- The closed eye by which an 800 kg hand hoist hangs. It carries 7,850 N, and 9,810 N at proof without yielding.
- It takes shackle pins up to 22 mm.
- It swivels in a two-part yoke that closes round its head. Datum: the yoke's outer face, x = 0, with x running into the yoke along the swivel axis.
- The yoke has a 14 mm neck hole as far as x = 6.3. Behind it is a 20 mm round chamber; its bearing shoulder is a cone leaning 20 degrees from square, and so is its far end, which closes in from x = 12.4 at the wall to x = 16 on the axis.
- Weather, and steel shackles rubbing in the bore.
- Quantity: 20,000 a year.

Ring, neck and head carry the same load, and a weld between them would be the weak place. So the eye is one drop forging in 42CrMo4, hardened and tempered to about 36 HRC, and nickel plated against weather.

The bore is 28 mm, 6 mm more than the largest pin, so a shackle can swing. The ring is 47 mm outside and 10 mm thick. Taken as a plain ring, the crown bends with 7,850 x 18.75 / π = 47 N m. On about 115 mm³, after draft and rounding, that is about 410 MPa, and 510 MPa at proof; the curve adds about a fifth at the inner edge. The tempered steel has room above that.

The neck is 13 mm in diameter: 7,850 / 133 = 59 MPa. The head is 19 mm in diameter, ends at x = 15, and has the yoke's 20 degree cone on its shoulder, so it centres itself under load.

The die parts across the ring's middle plane, with 6 degrees of draft and 2.5 mm edges. The ring's centre lies 30 mm outside the yoke, and the shank widens and flattens toward it.

The model, in FreeCAD:

```python
"""Top eye."""

import FreeCAD as App
import Part
from FreeCAD import Vector
from math import radians, tan

DRAFT = 6  # forgings
SHANK_D = 16
NECK_D = 13
NECK_L = 6.5
SWIVEL_D = 19
SWIVEL_L = 8.5
SWIVEL_CONE = 20
EYE_X, EYE_D, EYE_BORE, EYE_T = 30, 47, 28, 10


def swivel():
    """Neck and head along +x from the yoke's face."""
    neck, head, lean = NECK_D / 2, SWIVEL_D / 2, tan(radians(SWIVEL_CONE))
    end = NECK_L + SWIVEL_L
    section = Part.makePolygon([
        Vector(x, y, 0)
        for x, y in ((-3, 0), (-3, neck), (NECK_L, neck), (NECK_L + (head - neck) * lean, head), (end - head * lean, head), (end, 0), (-3, 0))
    ])
    body = Part.Face(section).revolve(Vector(0, 0, 0), Vector(1, 0, 0), 360)
    # a full circle has a single vertex
    rims = [e for e in body.Edges if len(e.Vertexes) == 1 and e.Vertexes[0].X > 1 and e.Vertexes[0].Y > 1]
    return body.makeFillet(1, rims)


def shank():
    section = Part.makePolygon([
        Vector(x, y, 0)
        for x, y in ((-5, 0), (-4, SHANK_D / 2 - 1), (-2.5, SHANK_D / 2 + 0.4), (-1.3, SHANK_D / 2 + 0.4), (-0.9, NECK_D / 2 - 1), (-0.9, 0), (-5, 0))
    ])
    collar = Part.Face(section).revolve(Vector(0, 0, 0), Vector(1, 0, 0), 360)
    return swivel().fuse(collar)


inner, outer, lean = EYE_BORE / 2, EYE_D / 2, EYE_T / 2 * tan(radians(DRAFT))
section = Part.makePolygon([
    Vector(r - EYE_X, 0, z)
    for r, z in ((inner, 0), (inner + lean, -EYE_T / 2), (outer - lean, -EYE_T / 2), (outer, 0), (outer - lean, EYE_T / 2), (inner + lean, EYE_T / 2), (inner, 0))
])
eye = Part.Face(section).revolve(Vector(-EYE_X, 0, 0), Vector(0, 0, 1), 360)
eye = eye.makeFillet(2.5, [e for e in eye.Edges if all(abs(v.Z) > 1 for v in e.Vertexes)])

ellipses = []
for x, wide, high in ((-2, 7.9, 7.9), (-5, 7.9, 7.3), (-8.5, 10, 5.8), (-13, 12.5, 3.5)):
    ellipse = Part.Wire(Part.Ellipse(Vector(0, 0, 0), wide, high).toShape())
    # wide along y, high along z
    ellipse.Placement = App.Placement(Vector(x, 0, 0), App.Rotation(Vector(1, 1, 1), 120))
    ellipses.append(ellipse)
neck = Part.makeLoft(ellipses, True, False, False, 8)

result = eye.fuse(neck).fuse(shank())
Part.show(result)
```
